Inside a boxing figure's chest a crank turns the right arm through this shaft, with up to 0.6 N m when a punch is blocked; 400 are made a year. A rod pushes on the crank's pin with up to 80 N, 7.5 mm from the shaft's axis and 2.8 mm inward of the crank's inner face. Measured outward from the crank's inner face, the crank is 2.5 mm thick with a 4.00 mm hole, a bronze bush of 6.00 mm bore runs from 2.7 to 33.5 mm, and the arm's 6 mm bore begins at 33.9 mm. A 2 mm pin crosses arm and shaft at 38.7 mm, the arm's skin is at about 49 mm, and nothing may stand out of it; the bush is closed in once the figure is built.

This is a long, thin shaft with a press fit at one end and a cross pin at the other, so I turn it from 42CrMo4 bar, 47.7 mm long. Its outer end stays about 1 mm inside the arm's skin.

The crank's seat is knurled to 4.03 mm, and the step behind it sets the crank 0.2 mm off the bush. This seat is the weakest section: 0.6 N m gives 16 x 600 / (π x 4³) = 48 MPa in shear, and the rod's 80 N, 5.3 mm inward of the step, gives 32 x 80 x 5.3 / (π x 4³) = 67 MPa in bending. Together they come to √(67² + 3 x 48²) = 107 MPa, which leaves a wide margin for shocks.

The rest is 5.96 mm, for 0.04 mm of play in the bush. Since nobody can oil the bush later, the shaft is waisted to 5.4 mm over 12 mm to hold grease, with 6.3 mm of bearing left towards the crank and 12.5 mm towards the arm.

CAD program (build123d, mm):

```python
"""Right shaft."""

from build123d import *

LEFT, RIGHT = 1, -1
PRESS = 0.03  # a knurled pin or a bush is larger than its hole by this
PLAY = 0.04  # a running pin is smaller than its hole by this
CRANK_T = 2.5
LEVER_Y = 4
BOXER_Y = -10  # his seam from the middle of the carriage
SHOULDER_D = 6
YOKE_W = 5
ARM_PIN_Y, SHAFT_END = 35.5, 44.5


def aimed(origin, way):
    """A place whose z axis points that way."""
    return Plane(origin, z_dir=way).location


def bore(at, along, d, depth, point=True):
    """A drilled hole, with the drill's point beyond its depth."""
    with BuildPart() as hole:
        with BuildSketch(Plane.XZ):
            Polygon((0, 0), (d / 2, 0), (d / 2, depth), (0, depth + 0.3 * d * point), align=None)
        revolve(axis=Axis.Z)
    return hole.part.moved(aimed(at, along))


def hole(at, along, d, depth, **how):
    """One entry of a piece's list of holes. how: tap and tap_depth, ream, countersink."""
    return dict(at=[*at], along=[*along], d=d, depth=depth, **how)


def drilled(holes):
    """The room that these holes take; threads are plain, at their major diameter."""
    rooms = []
    for h in holes:
        rooms.append(bore(h["at"], h["along"], h.get("ream", h["d"]), h["depth"]))
        if "tap" in h:
            rooms.append(bore(h["at"], h["along"], h["tap"], h["tap_depth"], point=False))
        if "countersink" in h:
            rooms.append(Solid.make_cone(h["countersink"] / 2, 0, h["countersink"] / 2, Plane(h["at"], z_dir=h["along"])))
    return rooms


def half_section(outside, inside=None):
    """The half section of a turned piece in the xz plane, from its outside (r, z) and its bore, both rising."""
    back = inside[::-1] if inside else [(0, outside[-1][1]), (0, outside[0][1])]
    corners = [*outside, *back]
    with BuildSketch(Plane.XZ) as half:
        Polygon(*[c for c, d in zip(corners, [corners[-1], *corners]) if c != d], align=None)
    return half.sketch


def stepped(start, *steps, lead=0.4):
    """The outside (r, z) of a turned piece from its steps (diameter, length), chamfered at both ends."""
    points, z = [], start
    for d, length in steps:
        points += [(d / 2, z), (d / 2, z := z + length)]
    (r0, z0), (r1, z1) = points[0], points[-1]
    return [(r0 - lead, z0), (r0, z0 + lead), *points[1:-1], (r1, z1 - lead), (r1 - lead, z1)]


def grooves(d, width, starts):
    """The room of grooves, turned down to d."""
    with BuildPart() as rings:
        with BuildSketch(Plane.XZ):
            with Locations(*[(d / 2, z) for z in starts]):
                Rectangle(10, width, align=Align.MIN)
        revolve(axis=Axis.Z)
    return rings.part


CRANK_Y = {side: -BOXER_Y + side * (LEVER_Y + YOKE_W / 2 + 0.3 + CRANK_T / 2) for side in (LEFT, RIGHT)}
CRANK_SEAT, GREASE_WAIST = 4, (5.4, 12, [9])  # the right shaft is waisted to hold grease: diameter, length, start


def shaft_start(side):
    return CRANK_Y[side] - side * CRANK_T / 2


def shaft_outside(side):
    """From the crank outward. The right shaft reaches across the chest, because both rods are in the left leg."""
    return stepped(0, (CRANK_SEAT + PRESS, CRANK_T), (SHOULDER_D - PLAY, SHAFT_END - side * shaft_start(side) - CRANK_T), lead=0.3)


def shaft_holes(side):
    return [hole((-SHOULDER_D / 2, 0, ARM_PIN_Y - side * shaft_start(side)), (1, 0, 0), 2, SHOULDER_D + 1)]


side = RIGHT

with BuildPart() as shaft:
    revolve(half_section(shaft_outside(side)), Axis.Z)
    if side == RIGHT:
        add(grooves(*GREASE_WAIST), mode=Mode.SUBTRACT)
    add(drilled(shaft_holes(side)), mode=Mode.SUBTRACT)

result = shaft.part
```
